A robot pedestal has three driven wheels. In each, a gearmotor turns the wheel through one pair of spur gears; this is the motor's gear.

- Mating gear: 66 teeth, module 2, 20° pressure angle, 12 mm wide, axis 100 mm from the motor's.
- Motor shaft: 10 mm, with a 3 mm key whose top is 6.2 mm from the axis. An M5 thread in its end takes a 15 mm washer.
- The motor's mounting plate lies 1 mm from the near face of the mating gear. The shaft has a 15 mm shoulder level with that face.
- Greased case with a 75 mm round room about the motor axis.
- Torque 2.6 N m, 7.9 N m at peak, both ways, at about 75 rpm.
- 120 a year.

With module 2, a 100 mm centre distance means 100 teeth in the pair, so this gear has 34. Its 72 mm tip circle clears the case by 1.5 mm.

The teeth are lightly loaded: 7.9 / 0.034 = 232 N, or about 26 MPa at the root over a 12 mm width. The key is the harder spot. It stands 1.2 mm above the shaft, so 7.9 / 0.005 = 1,580 N presses on about 11 x 1.2 mm, about 120 MPa, reversing with every change of direction. That calls for steel, and 42CrMo4 can be hardened against wear as well.

The shape is a plain disc without a hub, as wide as its mate, held endwise between the shaft's shoulder and the washer. It is turned, hobbed, broached for the 3 mm keyway, hardened and ground. The teeth are 0.1 mm thinner than nominal, to leave running play.

The part in build123d (millimetres):

```python
"""Drive pinion."""

import math
from functools import cache
from build123d import *

def polar(radius, angle, centre=(0, 0)):
    return centre[0] + radius * math.cos(math.radians(angle)), centre[1] + radius * math.sin(math.radians(angle))


MODULE, GEAR_W, BACKLASH = 2, 12, 0.1
DRIVE_PINION_TEETH = 34
MOTOR_SHAFT = 10
KEY_W = 3
KEY_TOP = 6.4


def outline(points):
    """A flat face through (x, y) corners; a third number rounds that corner."""
    runs = []
    for before, here, after in zip(points[-1:] + points[:-1], points, points[1:] + points[:1]):
        corner = Vector(*here[:2])
        if len(here) < 3:
            runs.append([corner])
            continue
        back, on = (Vector(*before[:2]) - corner).normalized(), (Vector(*after[:2]) - corner).normalized()
        half = math.acos(back.dot(on)) / 2
        reach = here[2] / math.tan(half)
        runs.append([corner + back * reach, corner + (back + on).normalized() * (here[2] / math.sin(half) - here[2]), corner + on * reach])
    edges = []
    for run, following in zip(runs, runs[1:] + runs[:1]):
        if len(run) == 3:
            edges.append(Edge.make_three_point_arc(*run))
        if (following[0] - run[-1]).length > 1e-6:
            edges.append(Edge.make_line(run[-1], following[0]))
    face = Face(Wire(edges))
    return face if face.normal_at().Z > 0 else -face


def chamfered(profile):
    """The (r, z) corners of a turned profile; a third number chamfers that corner."""
    result = []
    for before, here, after in zip(profile[-1:] + profile[:-1], profile, profile[1:] + profile[:1]):
        corner = Vector(*here[:2])
        result += [tuple(corner + (Vector(*p[:2]) - corner).normalized() * here[2])[:2] for p in (before, after)] if len(here) > 2 else [here]
    return result


def turn_profile(profile, mode=Mode.ADD):
    revolve(Plane.XZ * outline(chamfered(profile)), Axis.Z, mode=mode)


@cache
def teeth(count):
    """The outline of a 20 degree involute spur gear with a tooth on +x."""
    pitch = MODULE * count / 2
    base, root, tip = pitch * math.cos(math.radians(20)), pitch - 1.25 * MODULE, pitch + MODULE
    involute = lambda r: math.tan(math.acos(base / r)) - math.acos(base / r)
    half = lambda r: math.degrees((math.pi * MODULE / 2 - BACKLASH) / (2 * pitch) + involute(pitch) - involute(max(r, base)))
    edges, low = [], max(base, root)
    for k in range(count):
        at = lambda r, side, tooth=k: polar(r, tooth * 360 / count + side * half(r))
        for side in (-1, 1):
            edges.append(Edge.make_three_point_arc(at(low, side), at(pitch, side), at(tip, side)))
            if low > root:
                edges.append(Edge.make_line(at(root, side), at(low, side)))
        edges += [Edge.make_three_point_arc(at(tip, -1), at(tip, 0), at(tip, 1)), Edge.make_line(at(root, 1), at(root, -1, k + 1))]
    face = Face(Wire(edges))
    return face if face.normal_at().Z > 0 else -face


def cut_teeth(count, bore, width=GEAR_W):
    extrude(teeth(count), width)
    turn_profile([(0, 0), (bore / 2 + 0.5, 0), (bore / 2, 0.5), (bore / 2, width - 0.5), (bore / 2 + 0.5, width), (0, width)], Mode.SUBTRACT)


def keyed_pinion(count):
    with BuildPart() as gear:
        cut_teeth(count, MOTOR_SHAFT)
        Box(KEY_TOP, KEY_W, GEAR_W, align=(Align.MIN, Align.CENTER, Align.MIN), mode=Mode.SUBTRACT)  # DIN 6885 keyway
    return gear.part


@cache
def make_drive_pinion():
    return keyed_pinion(DRIVE_PINION_TEETH)


result = make_drive_pinion()
```
